The latch lever on a drone's folding arm is held shut by springs past their dead centre. Vibration or a snagged strap could still flick it open, so it needs a second hold that a gloved thumb can release.

- Datum: the hinge's mid-plane, z 0, with x outward along the arm.
- The part sits on a flat aluminium face at z 19, with two M3 threads at x 39.5 and 49.5, y -8.5.
- The arm's collar rises from that face at x 54, between y -27.5 and 27.5. The hinge's upper cheek ends at x 34 and stands from z 20.1 to 27.
- The shut lever pivots at x 24, y -24 and points 17.7 degrees toward -y. Its side face is at z 19.9. At 50 mm from the pivot, its outer edge lies 10.8 mm from its centreline, on the -y side.
- The lever opens toward -y.
- It must latch by itself as the lever closes, thousands of times, in sun and spray.
- 160 a year.

I let one springy leaf do everything. It is screwed to the face, crosses over the shut lever 0.3 mm above its side, and ends in a tab for the thumb.

Under it, a barb 2 mm high drops in behind the lever's outer edge with about 0.4 mm to spare. It overlaps the lever by 1.7 mm. Its outer flank slopes at 30 degrees, so the closing lever lifts the leaf and the barb snaps in. Its inner face is square, so the lever cannot push it up again.

The 3.4 mm screw holes, 10 mm apart, let the barb swing about 1.4 mm either way, which is more than the 0.4 mm to spare. So the screws are tightened with the lever shut and a 0.4 mm shim between its outer edge and the barb.

The leaf is 4 mm thick, 11 mm wide at the barb, and about 43 mm long from base to barb. Lifting it 1.7 mm strains it by 1.5 x 4 x 1.7 / 43² = 0.55%, which PA12 can repeat for a long time.

Printing in nylon powder gives the bent outline and the barb in one piece, with no tool, and the material is tough enough for a snap.

The model, in CadQuery:

```python
"""Left lever catch."""

import math
import cadquery as cq

TONGUE_HALF, TONGUE_SIDES = 19, (-13, 21)
COLLAR_BACK = 54
LEVER_PIVOT, EAR_PIN = (24, -24), (36.5, -31)
LEVER_HALF = 19.9
PAST_CENTRE = 11.5
LEVER_HOME = math.degrees(math.atan2(EAR_PIN[1] - LEVER_PIVOT[1], EAR_PIN[0] - LEVER_PIVOT[0])) + PAST_CENTRE
CLEAR = {3: 3.4, 4: 4.5, 5: 5.5, 6: 6.6}


def tan(degrees):
    return math.tan(math.radians(degrees))


def point(place, *local):
    return (place * cq.Location(local)).toTuple()[0]


CATCH_BASE, CATCH_W, CATCH_T, CATCH_SCREWS = (36, COLLAR_BACK - 0.5, TONGUE_SIDES[0], -4), 11, 4, [(39.5, -8.5), (49.5, -8.5)]  # on the flat aluminium face
CATCH_Z = LEVER_HALF + 0.3
BARB_AT, BARB_FACE, BARB_H, THUMB_TO = 50, -11.2, 2, -24  # in the lever's frame at home


def make_left_lever_catch():
    """A leaf with a barb that drops in behind the lever's cheek."""
    home = cq.Location((*LEVER_PIVOT, 0), (0, 0, 1), LEVER_HOME)
    half, (x0, x1, y0, y1) = CATCH_W / 2, CATCH_BASE
    tip = lambda x, y: point(home, BARB_AT + x, y, 0)[:2]

    # corners (x, y, radius)
    corners = [
        (x1, y1, 2),
        (x0, y1, 2),
        (x0, y0, 0),
        (x0 + 5, -33, 15),
        (*tip(-half, BARB_FACE + 2), 3),
        (*tip(-half, THUMB_TO), 4),
        (*tip(half, THUMB_TO), 4),
        (*tip(half, BARB_FACE + 6), 8),
        (x1, -30, 4),
    ]
    catch = (
        cq.Workplane("XY", origin=(0, 0, CATCH_Z))
        .polyline([(x, y) for x, y, r in corners])
        .close()
        .extrude(CATCH_T)
    )
    for x, y, r in corners:
        if r:
            corner = cq.selectors.NearestToPointSelector((x, y, CATCH_Z + CATCH_T / 2))
            catch = catch.edges("|Z").edges(corner).fillet(r)

    base = (
        cq.Workplane("XY", origin=(x0, y0, TONGUE_HALF))
        .box(x1 - x0, y1 - y0, CATCH_Z - TONGUE_HALF, centered=False)
        .edges("|Z")
        .fillet(2)
    )

    barb = (
        cq.Workplane("YZ", origin=(BARB_AT - half, 0, 0))
        .polyline([
            (BARB_FACE, CATCH_Z),
            (BARB_FACE, CATCH_Z - BARB_H),
            (BARB_FACE - 1, CATCH_Z - BARB_H),
            (BARB_FACE - 1 - BARB_H / tan(30), CATCH_Z),
        ])
        .close()
        .extrude(CATCH_W)
    )

    screws = (
        cq.Workplane("XY", origin=(0, 0, TONGUE_HALF))
        .pushPoints(CATCH_SCREWS)
        .circle(CLEAR[3] / 2)
        .extrude(2 * CATCH_T)
    )
    return catch.union(base).union(cq.Workplane(obj=barb.val().moved(home))).cut(screws)


result = make_left_lever_catch()
```
